Hot coolant at 1 bar leaves a diesel's cylinder head through a 32 mm opening in its upright front face, and this housing leads it up through a thermostat to the hose outlet. From the opening's centre (y across, z up), M8 threads in the head stand at (−40, −12), (−40, +24) and (+34, +24); the thermostat, with a flange 45.8 x 1.5 mm and 30 mm of length below the flange's top, hangs upright 27 mm ahead of the head with its flange's top at z +47, under an outlet held by two M6 screws at y ±36. A 12 mm bypass hose comes up on the same axis, a temperature sender M12 x 1.5, which reaches 9 mm in from its seat, needs the hot flow from the −y side, and a lifting eye stands from y +50 outward. The head's three bolts also hold a belt strap and a guard plate, which need seats 59 mm ahead of the head; 200 a year.

Chamber, thermostat, outlet and bypass share one upright axis, so the housing is a block round a 40 mm bore. It is sand cast in A356, joint down, over a core for the chamber. That suits 200 a year, and only joints, seats and bores are milled.

The bore is 64 mm deep. The thermostat ends 30 mm below the top and the 32 mm inlet begins 31 mm below it, so the flow enters freely. A recess of 46 x 1.5 mm takes the thermostat's flange flush. The 10 mm floor holds the thread for the bypass.

The body runs the full 59 mm forward, less the gasket. The three bolts pass through solid metal, so the strap and guard plate are clamped without squeezing the chamber. Its side ends at y +47, 3 mm from the lifting eye.

A lug on the other side carries the sender. Its 10.5 mm bore passes between two bolt holes, with 8 mm of metal to each, and opens into the chamber below the thermostat, where the water is hot even while that is shut. The flow begins 57 mm in from the seat, so a sender that reaches 9 mm in sits in still water, 48 mm short, and shows an overheating engine late. The seat can't be sunk that far, as the two bolts leave no room for a spanner between them. So the designer who picks the sender is asked for one with the same thread and a stem 8 mm thick that reaches 65 mm in, which puts its tip 8 mm into the flow. The bore leaves 1.25 mm all round that stem.

The part in build123d (millimetres):

```python
"""Thermostat housing. x runs forward and z up; the head's face is at x = 326, and the centre of its opening at y = 0, z = 408."""

from math import acos, sin, tan
from build123d import *

ADD, CUT, KEEP = Mode.ADD, Mode.SUBTRACT, Mode.INTERSECT
METRIC = {4: (7, 2.8, 3.2, 4.5, 0.7), 5: (8, 3.5, 4.7, 5.5, 0.8), 6: (10, 4, 5.2, 6.6, 1), 8: (13, 5.3, 6.8, 9, 1.25),
          10: (16, 6.4, 8.4, 11, 1.5), 12: (18, 7.5, 10.8, 13.5, 1.75), 14: (21, 8.8, 12.8, 15.5, 2), 16: (24, 10, 14.8, 17.5, 2)}
CLEAR = {d: row[3] for d, row in METRIC.items()}
DRAFT = 1.5
BLEND = 3
GASKET_T = 0.5
BLOCK_X1 = 326
HEAD_FAR_Y = 90
WATER_OUTLET_D = 32
CASE_BACK = BLOCK_X1 + GASKET_T
THERMOSTAT_AT, THERMOSTAT_X1, THERMOSTAT_LOW, THERMOSTAT_TOP, WATER_OUTLET_Z = (353, 0), 385, 381, 455, 408
THERMOSTAT_BORE, THERMOSTAT_D, WATER_SENDER_Y = 40, 46, -72
THERMOSTAT_SPOTS = [(-40, 396), (-40, 432), (34, 432)]
OUTLET_SPOTS = [(THERMOSTAT_AT[0], side * 36) for side in (-1, 1)]
WATER_SENDER_AT = (338, 414)
GUARD_X = 407
WAYS = {"+X": (1, 0, 0), "-X": (-1, 0, 0), "+Y": (0, 1, 0), "-Y": (0, -1, 0), "+Z": (0, 0, 1), "-Z": (0, 0, -1)}


def across(axis, level):
    return {"X": Plane.YZ.offset(level), "Y": Plane.XZ.offset(-level), "Z": Plane.XY.offset(level)}[axis]


def rounded_path(points, radii, closed):
    """Straight lines through the points, with an arc at each corner that has a radius."""
    points, stations, edges = [Vector(*p) for p in points], [], []
    for k, (p, r) in enumerate(zip(points, radii)):
        if not r:
            stations.append([p])
            continue
        a, b = (points[k - 1] - p).normalized(), (points[(k + 1) % len(points)] - p).normalized()
        half = acos(a.dot(b)) / 2
        stations.append([p + a * (r / tan(half)), p + (a + b).normalized() * (r / sin(half) - r), p + b * (r / tan(half))])
    for k, station in enumerate(stations):
        onward = stations[(k + 1) % len(stations)][0]
        if len(station) == 3:
            edges.append(Edge.make_three_point_arc(*station))
        if (closed or k + 1 < len(stations)) and (onward - station[-1]).length > 1e-6:
            edges.append(Edge.make_line(station[-1], onward))
    return Wire(edges)


def outline(*points):
    """A closed sketch through (u, v) or (u, v, corner radius)."""
    return Face(rounded_path([p[:2] for p in points], [p[2] if len(p) > 2 else 0 for p in points], True))


def rect(u0, u1, v0, v1, r=0):
    return outline((u0, v0, r), (u1, v0, r), (u1, v1, r), (u0, v1, r))


def disc(d, at=(0, 0)):
    return Face(Wire.make_circle(d / 2, Plane((*at, 0))))


def prism(axis, start, end, *sketches, mode=ADD):
    extrude([across(axis, min(start, end)) * sketch for sketch in sketches], abs(end - start), dir=WAYS["+" + axis], mode=mode)


def drafted(axis, start, end, *sketches, angle=DRAFT, mode=ADD):
    """Prisms that narrow from start to end, so that they leave the sand."""
    face = across(axis, start)
    forward = face.z_dir.dot(Vector(WAYS["+" + axis])) * (end - start) > 0
    for sketch in sketches:
        solid = Solid.extrude_taper(sketch if sketch.normal_at().Z > 0 else -sketch, (0, 0, abs(end - start)), angle)
        add(face * (solid if forward == (solid.center().Z > 0) else solid.mirror(Plane.XY)), mode=mode)


def inside_corners(part):
    """The edges at which two faces meet in a hollow."""
    sides = {}
    for face in part.faces():
        for edge in face.edges():
            sides.setdefault(edge, []).append((face.normal_at(edge @ 0.5), edge % 0.5))
    return ShapeList(edge for edge, ((normal, along), *others) in sides.items() if others and normal.cross(along).dot(others[0][0]) > 0.2)


def blend(builder, r=BLEND, where=lambda middle: True):
    """The founder's fillets."""
    fillet(inside_corners(builder.part).filter_by(lambda edge: where(edge @ 0.5)), r)


def block(x0, x1, y0, y1, z0, z1, mode=ADD):
    prism("Z", z0, z1, rect(x0, x1, y0, y1), mode=mode)


def holes(axis, start, end, d, spots=((0, 0),)):
    prism(axis, start, end, *[disc(d, spot) for spot in spots], mode=CUT)


def blind_thread(d, depth, pitch=None):
    """The room of a thread below z = 0; its tap drill runs two pitches further."""
    pitch, down = pitch or METRIC[d][4], Plane((0, 0, 0), z_dir=WAYS["-Z"])
    return Solid.make_cylinder(d / 2, depth, down) + Solid.make_cylinder(round(d - pitch + 0.01, 1) / 2, depth + 2 * pitch, down)


def tapped(axis, start, end, d, spots=((0, 0),), pitch=None):
    add([place * blind_thread(d, abs(end - start), pitch) for place in seats("+-"[end > start] + axis, start, spots)], mode=CUT)


def seats(way, level, spots=((0, 0),), on=Location()):
    """Places on a face that looks along way, each with its z out of the face."""
    face = across(way[1], level)
    return [on * Plane(face.from_local_coords(spot), x_dir=face.x_dir, z_dir=WAYS[way]).location for spot in spots]


def thermostat_lobes(stock=0):
    """The body round the chamber, and the lug for the sender."""
    z = WATER_SENDER_AT[1]
    return rect(-53, 47, THERMOSTAT_LOW - stock, THERMOSTAT_TOP + stock, 4), rect(WATER_SENDER_Y - stock, -30, z - 15, z + 15, 4)


def thermostat_casting():
    body, lug = thermostat_lobes(4)
    with BuildPart() as casting:
        drafted("X", CASE_BACK, THERMOSTAT_X1, body)
        drafted("X", CASE_BACK, WATER_SENDER_AT[0] + 13, lug)
        blend(casting)
    return casting.part


with BuildPart() as housing:
    add(thermostat_casting())
    block(BLOCK_X1, GUARD_X, WATER_SENDER_Y, HEAD_FAR_Y, THERMOSTAT_LOW, THERMOSTAT_TOP, KEEP)
    holes("X", BLOCK_X1, THERMOSTAT_AT[0], WATER_OUTLET_D, [(0, WATER_OUTLET_Z)])
    holes("Z", THERMOSTAT_LOW + 10, THERMOSTAT_TOP, THERMOSTAT_BORE, [THERMOSTAT_AT])
    holes("Z", THERMOSTAT_TOP - 1.5, THERMOSTAT_TOP, THERMOSTAT_D, [THERMOSTAT_AT])
    holes("Z", THERMOSTAT_LOW, WATER_OUTLET_Z, 12, [THERMOSTAT_AT])  # M12 x 1.5, for the bypass
    holes("X", BLOCK_X1, THERMOSTAT_X1, CLEAR[8], THERMOSTAT_SPOTS)
    tapped("Z", THERMOSTAT_TOP, THERMOSTAT_TOP - 14, 6, OUTLET_SPOTS)
    holes("Y", WATER_SENDER_Y, WATER_SENDER_Y + 14, 12, [WATER_SENDER_AT])  # M12 x 1.5
    holes("Y", WATER_SENDER_Y, -5, 10.5, [WATER_SENDER_AT])  # for the sender's stem, 8 thick, which reaches 65 in

result = housing.part
```
